Please design the piece that hangs the right hip's servo under a walking robot's pelvis. Datum: the hip axis, midway between the leg fork's cheeks; x points to the other leg, y backward.

The pelvis's underside is 48 mm up. It has a groove along x, 6.4 mm wide and 1.8 mm deep, above the axis, and M3 screws at x = -13.7 and 10.3, y = ±9, reaching 6 mm down. The servo is 24.7 x 45.2 x 35 mm, tail up, its axis 10.1 mm from the lower end, its output face at x = 17.2. Its back has screw holes at y = ±10.2, 8.3 and 32.7 mm up, and a plug 15.5 mm up whose lead leaves rearward. Behind it, on the axis, sits a steel pivot post with a collar 8.07 mm across and 2.8 mm long. The cheeks' inner faces are at x = ±22.75.

Stall torque is 2.7 N m. Fifty a year.

The servo's stall torque tries to tear the holder off the pelvis. Across screws 18 mm apart, 2.7 N m is 150 N a pair, or 75 N a screw, so the four M3 screws go into heat-set inserts. A rib 6 mm wide and 1.6 mm high enters the pelvis's groove and sets the holder square.

I print it in ABS on its outer wall. Each layer then runs round three sides of the servo, and the servo's torque doesn't pull the layers apart. The pocket has 0.2 mm play a side. The outer wall is 2.8 mm, the length of the post's collar, with a reamed 8 mm seat. The screw heads are sunk in it, and stand 1.9 mm clear of the cheek.

The front is open, which cools the servo; the rear wall has a braced window. A slot in the outer wall lets a finger reach the plug, and a groove leads the cable back to a tab where it is tied. Hollows between the inserts save weight.

CAD program (CadQuery, mm):

```python
"""Right hip holder."""

import math
import cadquery as cq

FIT = 0.2
LEAD_IN = 0.5
M2 = (2.4, 4.5)
INSERT_M3 = (3, 4, 5.7)
INSERT_ROOM = 2  # holes go this much deeper than their inserts
WALL, SKIN, SHELL = 2.4, 1.6, 1.2  # walls that seat something; plain walls; those round the hollow under the servo
BRACE, BRACE_R = 4, 1.5  # the crossed bars in a link's windows, and the corners between them
KEY_W, KEY_H = 6, 1.6  # the rib that locates a screwed joint
ZIP_W = 2.5
ZIP_T = 1
ZIP_BAR, ZIP_OFF, ZIP_EAR = (2.4, 4.6), 2.8, 1.2  # the bar that it is drawn round, its distance from a wall, the ears that keep it on
LEAD_D = 1.5  # a bus lead is flat: three cores of 22 AWG
BEND = 3.5
SERVO_L = 45.2
SERVO_W = 24.7
SERVO_H = 35
SERVO_NOSE = 10.1
SERVO_TAIL = SERVO_L - SERVO_NOSE
SERVO_MIDDLE = SERVO_L / 2 - SERVO_NOSE
CASE_FACE = 17.2
CASE_BACK = CASE_FACE - SERVO_H
CASE_SCREWS = [(y, z) for z in (8.3, 32.7) for y in (-10.2, 10.2)]  # in the servo's back
CASE_GRIP = 1.4
SOCKET_Z = 15.5
SOCKET_DEPTH = 11
PLUG_L = 8
SLOT_W, SLOT_Z, GROOVE_W = 22.4, (11.5, 27.5), 7  # a finger's way to the plug through the holder, and the lead's way out
PLUG_TOP = CASE_BACK + SOCKET_DEPTH - PLUG_L
LANE_X = PLUG_TOP - BEND * LEAD_D  # the leads lie in the holders' slots
IDLER_SEAT = 8
IDLER_CHAMFER = 0.3
HOLDER_W, HOLDER_BACK, HOLDER_NOSE, HOLDER_TAIL, HOLDER_WALL = 30.7, -20.6, 22.5, 48, 2.8
VENT = (26, 34)  # width and length of the window that cools the servo
HOLDER_MIDDLE = (HOLDER_BACK + CASE_FACE) / 2
HOLDER_SCREWS = [(HOLDER_MIDDLE + x, y) for x in (-12, 12) for y in (-9, 9)]  # they hang the holder
BETWEEN_INSERTS, ACROSS_INSERTS = (HOLDER_MIDDLE - 7.5, HOLDER_MIDDLE + 7.5), (-4.5, 4.5)  # hollows
HIP_FLARE = 4


def span(size, centre=0):
    return centre - size / 2, centre + size / 2


def block(xs, ys, zs):
    """A cuboid between two values on each axis."""
    size = [b - a for a, b in (xs, ys, zs)]
    return cq.Workplane("XY", origin=(xs[0], ys[0], zs[0])).box(*size, centered=False)


def braced_window(width, length):
    """A window with two crossed bars."""
    angle = math.degrees(math.atan2(length, width))
    return (
        cq.Sketch()
        .rect(width, length)
        .rect(width + length, BRACE, angle=angle, mode="s")
        .rect(width + length, BRACE, angle=-angle, mode="s")
        .vertices()
        .fillet(BRACE_R)
    )


def servo_room():
    """The servo's pocket, with a lead-in at its mouth. Its corners are square."""
    width, length = SERVO_W + 2 * FIT, SERVO_L + 2 * FIT
    room = cq.Workplane("YZ", origin=(CASE_BACK, 0, SERVO_MIDDLE)).rect(width, length).extrude(SERVO_H)
    mouth = (
        cq.Workplane("YZ", origin=(CASE_FACE - LEAD_IN, 0, SERVO_MIDDLE))
        .rect(width, length)
        .workplane(offset=LEAD_IN)
        .rect(width + 2 * LEAD_IN, length + 2 * LEAD_IN)
        .loft(ruled=True)
    )
    return room.union(mouth)


def make_right_hip_holder():
    """Origin on the hip axis. Open in front, where the servo shows; the back wall has a deep rim for it."""
    front, lip, back = -HOLDER_W / 2, 1 - HIP_FLARE - HOLDER_W / 2, HOLDER_W / 2 + HIP_FLARE
    holder = (
        cq.Workplane("YZ", origin=(HOLDER_BACK, 0, 0))
        .polyline([
            (back, -HOLDER_NOSE), (back, HOLDER_TAIL), (lip, HOLDER_TAIL), (lip, HOLDER_TAIL - 1),
            (front, HOLDER_TAIL - HIP_FLARE), (front, -HOLDER_NOSE),
        ])
        .close()
        .extrude(CASE_FACE - HOLDER_BACK)
        .union(block((HOLDER_BACK, CASE_FACE), span(KEY_W), span(2 * KEY_H, HOLDER_TAIL)))
    )

    # Clearance holes from the heads' seats onward, and counterbores back from them.
    seats = cq.Workplane("YZ", origin=(CASE_BACK - CASE_GRIP, 0, 0)).pushPoints(CASE_SCREWS)
    holder = (
        holder.cut(servo_room())
        .cut(seats.circle(M2[0] / 2).extrude(CASE_GRIP))
        .cut(seats.circle(M2[1] / 2).extrude(-HOLDER_WALL))
    )

    # idler seat
    idler = cq.Workplane("YZ", origin=(CASE_BACK, 0, 0)).circle(IDLER_SEAT / 2).extrude(-HOLDER_WALL)
    lead_in = cq.Solid.makeCone(
        IDLER_SEAT / 2 + IDLER_CHAMFER, IDLER_SEAT / 2, IDLER_CHAMFER,
        cq.Vector(CASE_BACK, 0, 0), cq.Vector(-1, 0, 0),
    )
    holder = holder.cut(idler).cut(cq.Workplane(obj=lead_in))

    # A groove takes the lead from the plug's slot to a tab on the holder's wall.
    bar_x = (LANE_X + LEAD_D / 2, LANE_X + LEAD_D / 2 + ZIP_BAR[0])
    tie_y = back + ZIP_OFF
    holder = (
        holder.cut(block((HOLDER_BACK, CASE_BACK), span(SLOT_W), SLOT_Z))
        .cut(block((HOLDER_BACK, bar_x[0]), (0, back), span(GROOVE_W, SOCKET_Z)))
        # The bar stands out of a wall, with ears at its end.
        .union(block(bar_x, (back - SKIN, tie_y + ZIP_W), span(ZIP_BAR[1], SOCKET_Z)))
        .union(block(bar_x, (tie_y + ZIP_W, tie_y + ZIP_W + ZIP_EAR), span(ZIP_BAR[1] + 2 * ZIP_T, SOCKET_Z)))
    )

    # the hollow under the servo
    holder = holder.cut(block(
        (HOLDER_BACK + SHELL, CASE_FACE),
        span(HOLDER_W - 2 * SHELL),
        (SHELL - HOLDER_NOSE, -SERVO_NOSE - FIT - SKIN),
    ))

    vent = (
        cq.Workplane("XZ", origin=(0, HOLDER_W / 2, SERVO_MIDDLE))
        .placeSketch(braced_window(*VENT))
        .extrude(HOLDER_WALL + FIT)
    )
    hollow_z = (SERVO_TAIL + FIT + SKIN, HOLDER_TAIL - SKIN)
    inserts = (
        cq.Workplane("XY", origin=(0, 0, HOLDER_TAIL))
        .pushPoints(HOLDER_SCREWS)
        .circle(INSERT_M3[1] / 2)
        .extrude(-(INSERT_M3[2] + INSERT_ROOM))
    )
    return (
        holder.cut(vent)
        .cut(block((CASE_BACK, CASE_FACE), (-HOLDER_W, 0), (-SERVO_NOSE - FIT, SERVO_TAIL + FIT)))
        .cut(block((CASE_BACK + SKIN, CASE_FACE - HOLDER_WALL), (HOLDER_W / 2, HOLDER_W), (WALL - HOLDER_NOSE, SERVO_TAIL)))
        .cut(block(BETWEEN_INSERTS, (SKIN - HOLDER_W / 2, HOLDER_W), hollow_z))
        .cut(block((CASE_BACK, CASE_FACE), ACROSS_INSERTS, hollow_z))
        .cut(inserts)
    )


result = make_right_hip_holder()
```
